Design the fork that joins a strut's upper joint to the underside of a moving plate. Taking the pin's axis as datum, the plate's underside is 8 mm away and has a round seat 34 mm across and 5 mm deep. Two M4 screws come through the seat 13 mm either side of centre, along the pin, and reach 4.5 mm in. A 3 mm dowel stands 2.4 mm out of the seat, 12 mm from centre and square to the pin. The pin is 5 mm across and 27.2 mm long, with a countersunk M3 screw in each end whose head ends 15 mm from the middle. A joint block with sprung washers fills 19 mm along the pin. It swings 54° one way and 17° the other, and the strut's own fork then dips to about 10 mm from the pin's axis on the plate side. Thrust reaches 340 N. 900 a year, dry lab.

A round foot centres itself in the seat, so I start from a turned stainless 303 blank, 33.97 mm across, and mill the ears from it. The foot's face is 13 mm from the pin: 8 to the plate and 5 into it.

The slot is 19 mm wide to suit the block and its washers, with a 0.7 mm bevel at the mouth that pushes the sprung washer home during assembly. Its floor lies 10.5 mm from the pin, because the strut's fork dips to about 10. That leaves 2.5 mm of floor, just more than the dowel's 2.4 mm, so the dowel can't stand up into the slot.

The M4 threads are 6.8 mm deep and sit under the ears, where there is metal for them. The ears are rounded to 6.5 mm about the pin. Their bores are reamed to 5.01 mm in line, and countersinks outside clear the screw heads, so the heads don't pull the ears together.

CAD program (CadQuery, mm):

```python
"""Plate fork, drawn upside down: its pin lies along X through the origin, its ears point to +Z, and the plate is on the -Z side."""

import math
import cadquery as cq

PITCH = {2: 0.4, 2.5: 0.45, 3: 0.5, 4: 0.7, 5: 0.8, 6: 1, 8: 1.25}
DRILL_POINT = 140
LEAD_IN = 0.5
PLATE_SEAT = 5
EAR_BORE = 5.01
RETAINER_FREE = 0.2
SLOT_W, SLOT_LEAD_IN = 19, 0.7  # the lead-in pushes the sprung washer home
EAR_R = 6.5
SEAT = 15
RETAINER_BORE = 8
EAR_TOP = EAR_R + 0.5
FORK_SCREW_X = 13
FORK_THREAD = 6.8
DOWEL_D = 3
DOWEL_Y = 12
DOWEL_PLAY = 0.02
PILOT_PLAY = 0.03
SLOT_FLOOR = 8.5
PLATE_FORK_D, PLATE_PIN_DROP = 34, 8
PLATE_SLOT_FLOOR = 10.5  # the strut's own fork dips to about 10, and swings clear of it


def point_height(d):
    return d / 2 / math.tan(math.radians(DRILL_POINT / 2))


def blind_hole(d, depth, drill, beyond):
    """A tapped or reamed hole above z = 0, with the drilled hole that runs on beyond it."""
    end = depth + beyond
    return (
        cq.Workplane("XZ")
        .polyline([
            (0, 0), (d / 2, 0), (d / 2, depth), (drill / 2, depth),
            (drill / 2, end), (0, end + point_height(drill)),
        ])
        .close()
        .revolve(360, (0, 0), (0, 1))
    )


def tapped(d, depth):
    return blind_hole(d, depth, d - PITCH[d], 2 * PITCH[d])


def retainer_seat(seat):
    tip = seat - 2.24 * 3 / 2 - RETAINER_FREE
    r = RETAINER_BORE / 2
    return (
        cq.Workplane("XY")
        .polyline([(tip, 0), (tip + r, r), (seat + 6, r), (seat + 6, 0)])
        .close()
        .revolve(360, (0, 0), (1, 0))
    )


def pin_bore(seat):
    """The reamed bore through both ears, along X, with a countersink that clears each retainer's head."""
    countersink = retainer_seat(seat)
    return (
        cq.Workplane("YZ")
        .circle(EAR_BORE / 2)
        .extrude(seat, both=True)
        .union(countersink)
        .union(countersink.mirror("YZ"))
    )


def fork_slot(floor, length, crown=EAR_R):
    """Its mouth opens at 45 degrees below the ears' crown."""
    x, z = SLOT_W / 2, crown - SLOT_LEAD_IN
    return (
        cq.Workplane("XZ")
        .polyline([(-x, -floor), (x, -floor), (x, z), (x + 2, z + 2), (-x - 2, z + 2), (-x, z)])
        .close()
        .extrude(length, both=True)
    )


def ear_waste(root, length):
    """What is cut away round a fork's ears, seen along the pin."""
    return (
        cq.Workplane("YZ")
        .moveTo(EAR_R, 0)
        .lineTo(EAR_R, -root)
        .lineTo(30, -root)
        .lineTo(30, 20)
        .lineTo(-30, 20)
        .lineTo(-30, -root)
        .lineTo(-EAR_R, -root)
        .lineTo(-EAR_R, 0)
        .threePointArc((0, EAR_R), (EAR_R, 0))
        .close()
        .extrude(length, both=True)
    )


PLATE_FORK_FOOT = PLATE_PIN_DROP + PLATE_SEAT
DOWEL_HOLE = DOWEL_D + DOWEL_PLAY

d = PLATE_FORK_D - PILOT_PLAY
screw_hole = tapped(4, FORK_THREAD)

fork = (
    cq.Workplane("XY", origin=(0, 0, -PLATE_FORK_FOOT))
    .circle(d / 2)
    .extrude(PLATE_FORK_FOOT + EAR_TOP)
    .faces("<Z")
    .chamfer(LEAD_IN)
    .cut(fork_slot(PLATE_SLOT_FLOOR, d))
    .cut(ear_waste(SLOT_FLOOR, d))
    .cut(pin_bore(SEAT))
)
for x in (-FORK_SCREW_X, FORK_SCREW_X):
    fork = fork.cut(screw_hole.translate((x, 0, -PLATE_FORK_FOOT)))

result = (
    fork.faces("<Z")
    .workplane(origin=(0, DOWEL_Y, -PLATE_FORK_FOOT))
    .cskHole(DOWEL_HOLE, DOWEL_HOLE + 2 * LEAD_IN, 90)
)
```
